- A grinder's 15 kg drive floats on soft springs above a base plate. Two of these parts keep it captive, also when the machine is tipped or carried.
- Datum: the base plate's top, on the part's own axis.
- An M6 countersunk screw comes up through the base and stands 6 mm proud.
- The drive's bed lies 30 to 40 mm up. It has a 24 mm hole with a rubber bush in it, bore 18 mm, whose 30 mm rim ends 43 mm up.
- Catch the drive within 3 mm sideways and 4 mm upwards. It moves about 1 mm at speed, and an estimated 3.7 mm up and down as it starts.
- At the rear position a bearing block, which moves with the bed, stands 15 mm to one side of the axis.
- Load: 15 × 9.81 / 2 = 74 N each with the machine on its side, plus knocks.
- It is put in from above, after the bed. 600 a year.

The drive must run without touching, yet never leave its springs. A headed post through the rubber bush limits both directions with one turned piece. It is free-cutting steel, as it is all turning and one thread, and zinc plated.

- **Shank, 12 mm.** In the 18 mm bush it leaves 3 mm all round. With the machine on its side, 74 N acts about 37 mm up at the bush, or 49 mm up where the bearing block leans on the rear post's head, so at most 3.6 N m. Round the thread's bore the shank sees 3,600 / 159 = 23 MPa, which leaves plenty for knocks.
- **Head underside at 47 mm.** That is 4 mm above the bush's rim, just more than the 3.7 mm at start.
- **Head, 26 × 4 mm.** It is wider than the bed's 24 mm hole, so it holds the bed even if the rubber is torn out. At the rear it passes 2 mm from the bearing block, which therefore touches it before the bush does on that side.
- **M6 thread from below.** The screw engages six turns.

CAD program (build123d, mm):

```python
"""Stop post."""

from build123d import *

STOP_POST = (12, 51)
STOP_HEAD = (26, 4)
M6_DEPTH = 17


def rounded(*corners):
    """A polygon from corners (x, y) or (x, y, radius)."""
    with BuildSketch() as s:
        Polygon(*[c[:2] for c in corners], align=None)
        for x, y, r in sorted((c for c in corners if c[2:]), key=lambda c: c[2]):
            fillet(s.vertices().sort_by_distance((x, y))[0], r)
    return s.sketch


def turned(*corners):
    """A round piece about z, from the corners (radius, z) of its half section."""
    with BuildPart() as p:
        with BuildSketch(Plane.XZ):
            add(rounded(*corners))
        revolve(axis=Axis.Z)
    return p.part


(d, high), (head, thick) = STOP_POST, STOP_HEAD

result = turned((0, M6_DEPTH), (3, M6_DEPTH), (3, 0), (d / 2, 0), (d / 2, high - thick, 1), (head / 2, high - thick), (head / 2, high), (0, high))
```
